If a lithium cell in our battery block fails, its vent blows burning gas at the block's steel lid, which has a plastic cover in front. Design the lining that protects the lid.

Take the middle of the cell field as the datum. Sixteen vents, each 20 mm wide and 26 mm high, face the lid from 31 mm away. They lie in two rows at y = ±82.5, at x = ±25.5, ±76.5, ±127.5 and ±178.5.

Over the cells, the lid is 1.5 mm thick and flat inside, except for four upright hollows 20 mm wide and 196 mm high, at x = -159.5, -43.5, 72.5 and 188.5. Metal rails cross at y = ±7.5 and ±157.5, and leave 3.5 mm to the lid.

The lining stays in place for the block's life, through transport and at up to 70 °C. 40,000 are needed a year.

The lining has to meet a flame once, in a gap of 3.5 mm, after years of doing nothing. Mica suits that: it doesn't burn or melt in the jet, and it insulates when thin. At 0.5 mm it leaves 3 mm to the rails.

The shape is a plain rectangle, 407 x 301 mm, cut from adhesive-backed sheet on a steel-rule die. One piece covers both rows of vents, so no joint lies in front of a jet. It reaches 15 mm past the outermost vents at the sides and 55 mm above and below them, as the gas spreads when it strikes the lid.

The sheet bridges four of the lid's hollows. Each is only 20 mm wide, and there is flat lid on both sides to stick to, with 5 mm left beyond the last one. The corners are rounded to 6 mm, so that they lift less easily than square ones.

The model, in build123d:

```python
"""Flame shield. Lines the lid where the cells' vents face it."""

from build123d import *

SHIELD_T = 0.5
CELLS = 8
CELL_T = 50
SEPARATOR_T = 1
CELL_PITCH = CELL_T + SEPARATOR_T
ROW_L = CELLS * CELL_PITCH - SEPARATOR_T  # cells are graded so that a row is within 1 of this
TIER_PITCH = 165
CARRIER_W = 136
length = ROW_L
width = TIER_PITCH + CARRIER_W
t = SHIELD_T
r = 6
holes = ()

with BuildPart() as part:
    with BuildSketch():
        RectangleRounded(length, width, r)
        for places, d in holes:
            with Locations(*places):
                Circle(d / 2, mode=Mode.SUBTRACT)
    extrude(amount=t)

result = part.part
```
